- Slows a clockwork toy by being thrown to and fro; its own inertia is the only brake.
- Thrown by an acetal star of six rounded points, 4.1 mm radius before rounding and 3.6 mm after. The star's axis is 5 mm from the anchor's.
- Along the axis, x in mm: star at 0.2 to 1.8, with a 10-tooth pinion of 1.92 mm tip radius beyond it on the same axis.
- Bearings: 1.28 mm holes, x −3.4 to −0.6 and x 5.9 to 7.1.
- The star turns at about 1,200 rpm, so some 120 swings a second. It must never jam, even at a friction of 0.6.
- Swing: 8 degrees each way under drive, and up to 16 in free flight.
- Apart from the star's side, the space is clear to 4.9 mm from the axis.
- Greased, indoors. 100,000 a year.

Inertia is the job, so the anchor fills its space: 7.4 mm across, with its corners up to 4.6 mm from the axis. It is 3.9 mm thick, more than twice the star.

Two pallets reach towards the star, one above and one below, so each point throws them in turn. Their faces meet the points at about 45 degrees. At that slope the star pushes a pallet aside and does not wedge it at a friction of 0.6. Corners are rounded to 0.2 mm.

PA6 runs quietly on the acetal star and takes the small blows. Stems of 2.2 mm and pivots of 1.2 mm are moulded on, with 0.15 mm of end float at each wall. The final pace depends on friction and needs a test, after which the thickness can be trimmed in the mould.

CAD program (CadQuery, mm):

```python
"""Anchor. The star throws its two pallets out in turn; its inertia sets the pace.
The program's z is the brief's x. The anchor turns about z, and the star's axis stands at x = 5, y = 0."""

import math
import cadquery as cq


def rise(length, angle):
    return length * math.tan(math.radians(angle))


WALL, SKIN = 1.2, 1  # of the case and of the divider, the two walls that hold the bearings
DRAFT = 0.7
FLOAT = 0.15
CASE_X = 7.1
POCKET_DEPTH = 4.3
INSIDE_X = CASE_X - WALL
DIVIDER_X0 = POCKET_DEPTH - INSIDE_X
DIVIDER_X1 = DIVIDER_X0 + SKIN
TRAIN_X0, TRAIN_X1 = DIVIDER_X1 + FLOAT, INSIDE_X - FLOAT
ANCHOR_X = (-0.2, 3.7)
PIVOT_X = (-3.1, 6.9)
STEM_D = 2.2
PIVOT_D = 1.2
PALLET_R = 0.2
ENTRY_PALLET, EXIT_PALLET = [(1.15, 2), (2.7, 1.95), (2.75, 3.7)], [(2.9, -3.7), (3, -2.25), (1.15, -2.1)]
ANCHOR_BACK = [(-1, 3.7), (-3.4, 2.2), (-3.4, -2.2), (-1, -3.7)]


def staff(z0, z1):
    """The stems on both sides of a plate that lies between z0 and z1, with a pivot on each."""
    stem_r, pivot_r = STEM_D / 2, PIVOT_D / 2
    tip0, tip1 = 0.25, 0.2
    profile = [
        (0, PIVOT_X[0]),
        (pivot_r - tip0, PIVOT_X[0]),
        (pivot_r, PIVOT_X[0] + tip0),
        (pivot_r, TRAIN_X0),
        (stem_r - rise(z0 - TRAIN_X0, DRAFT), TRAIN_X0),
        (stem_r, z0),
        (stem_r, z1),
        (stem_r - rise(TRAIN_X1 - z1, DRAFT), TRAIN_X1),
        (pivot_r, TRAIN_X1),
        (pivot_r, PIVOT_X[1] - tip1),
        (pivot_r - tip1, PIVOT_X[1]),
        (0, PIVOT_X[1]),
    ]
    return cq.Workplane("XZ").polyline(profile).close().revolve(360, (0, 0, 0), (0, 1, 0))


anchor = (
    cq.Workplane("XY")
    .workplane(offset=ANCHOR_X[0])
    .polyline([*ENTRY_PALLET, *ANCHOR_BACK, *EXIT_PALLET])
    .close()
    .extrude(ANCHOR_X[1] - ANCHOR_X[0])
    .edges("|Z")
    .fillet(PALLET_R)
    .union(staff(*ANCHOR_X))
)

result = anchor
```
